A gas spring helps to lift the forearm of an arm exoskeleton, and this stud carries one of its eyes. The eye has a 6.1 mm bore, is 6 mm thick and swings slowly under about 200 N across the stud, 150 N of spring and 50 N of damping. The stud stands in a blind hole 10.3 mm wide and 10.5 mm deep, in a nylon boss 16 mm across, and must keep the eye clear of the boss. On its outer end an M4 screw holds either a washer or a spacer with a tie plate; the eye needs 0.5 mm of end play below it. Use is indoors, and 40 are needed a year.

The load is a steady side force on a short pin, with a sliding joint on one half and soft nylon round the other.

I turn it from 303 stainless bar. The shank is 10 mm across, which leaves 0.15 mm all round for adhesive. It is 11 mm long, so its shoulder stands 0.5 mm above the boss and the eye runs on steel. The journal is 5.95 mm across and 6.5 mm long, which gives the eye its play both ways.

The eye's middle is 3.25 mm from the shoulder: 200 N x 3.25 mm = 650 N mm. On the journal with its M4 hole that is about 40 MPa, which is low for this steel.

A 7 mm hollow, 8 mm deep, takes out 2.5 g. The thread breaks through into it, so the tap has a free way out and still cuts 9.5 mm of thread.

The model, in build123d:

```python
"""Spring stud. A hollow shank on z = 0, and a greased journal for the gas spring's eye, tapped through"""

from build123d import *

UP = (Align.CENTER, Align.CENTER, Align.MIN)
LEAD_IN = 0.3
GAS_PIN = 6.1
GAS_T = 6
STUD_D, STUD_L, STUD_HOLLOW, STUD_FIT, STUD_PLAY, STUD_THREAD = 10, 11, (7, 8), 0.15, 0.5, 4
STUD_FLOOR = 13
STUD_TOP = STUD_FLOOR + STUD_L + GAS_T + STUD_PLAY

r, journal_r, top = STUD_D / 2, (GAS_PIN - STUD_FIT) / 2, STUD_TOP - STUD_FLOOR
with BuildPart() as stud:
    with BuildSketch(Plane.XZ):
        Polygon((0, 0), (r - LEAD_IN, 0), (r, LEAD_IN), (r, STUD_L), (journal_r, STUD_L), (journal_r, top - LEAD_IN), (journal_r - LEAD_IN, top), (0, top), align=None)
    revolve(axis=Axis.Z)
    Cylinder(STUD_HOLLOW[0] / 2, STUD_HOLLOW[1], align=UP, mode=Mode.SUBTRACT)
    Hole(STUD_THREAD / 2)

result = stud.part
```
